A key lock on a switchgear front must be able to shut the operating handle out of its socket. Design the arm that the lock swings behind the socket's hole. From the lock's axis, the hole's centre is 70 mm to the right and 9 mm up. The hole is 28 mm wide, and the handle's nose 26 mm. Depths are from the front face of the 2 mm panel: the lock's tail, 9 mm round with flats 7 mm apart, ends at 18.2 mm and takes an M5 screw; the operating shaft's nose begins at 6 mm. Behind the panel the lock has a nut 24 mm across flats. The lock turns 90 degrees; when it shuts the handle out, its tail's flats stand square to the line from its axis to the hole's centre. Someone may push the handle hard against the arm. 300 a year.

Only 4 mm lies between the panel's rear face and the shaft's nose, while the lock's tail ends much deeper. The arm is therefore a cranked strip of 2 mm sheet: its root lies on the lock's tail, and its tip runs 13.2 mm further forward, with 1 mm free on each side. A hard push bends the tip only 1 mm before it rests on the shaft's nose, so thin sheet is enough.

The step stands 22 mm from the lock's axis, clear of the nut's corners at 14 mm. The strip is 30 mm wide and reaches 13 mm past the socket's centre, so the 26 mm nose cannot get by.

A 9.2 mm hole with flats 7.2 mm apart takes the lock's turn. Galvanised DX51D is laser cut and folded twice, and needs no further coating out of sight.

The model, in CadQuery:

```python
"""Left shutter. The key lock swings it behind the switch's socket, which shuts the handle out.

The origin is on the lock's axis at the root's rear face, 18.2 mm behind the panel's front face.
X runs along the arm to the socket, Z forward to the panel.
"""

import cadquery as cq

SHEET = 2
PLAY = 0.2
FASCIA_Y = 362
SWITCHES = [cq.Vector(331, 890), cq.Vector(762, 856)]
LOCKS = [cq.Vector(261, 881), cq.Vector(671, 893)]
LOCK_DEPTH = 16
SHUTTER_Y = FASCIA_Y + LOCK_DEPTH + PLAY + SHEET


def double_d(d, flats, depth):
    """The hole for a shaft with two flats."""
    return (
        cq.Workplane("XY")
        .circle((d + PLAY) / 2)
        .extrude(depth)
        .intersect(cq.Workplane("XY").box(flats + PLAY, 2 * d, 2 * depth))
    )


def corners(*points):
    """Selects the edges across the sheet at these points of its section."""
    first, second = [cq.selectors.NearestToPointSelector((x, 0, z)) for x, z in points]
    return first + second


way = 0

tip, crank = (SWITCHES[way] - LOCKS[way]).Length + 13, SHUTTER_Y - FASCIA_Y - 2 * SHEET
near, far = 22 - SHEET / 2, 22 + SHEET / 2
low, high = crank - SHEET / 2, crank + SHEET / 2

shutter = (
    cq.Workplane("XZ")
    .polyline([
        (-12, 0), (far, 0), (far, low), (tip, low),
        (tip, high), (near, high), (near, SHEET), (-12, SHEET),
    ])
    .close()
    .extrude(15, both=True)
    # inside, then outside of the two folds
    .edges(corners((near, SHEET), (far, low))).fillet(SHEET)
    .edges(corners((far, 0), (near, high))).fillet(2 * SHEET)
    .cut(double_d(9, 7, SHEET))
)

result = shutter
```
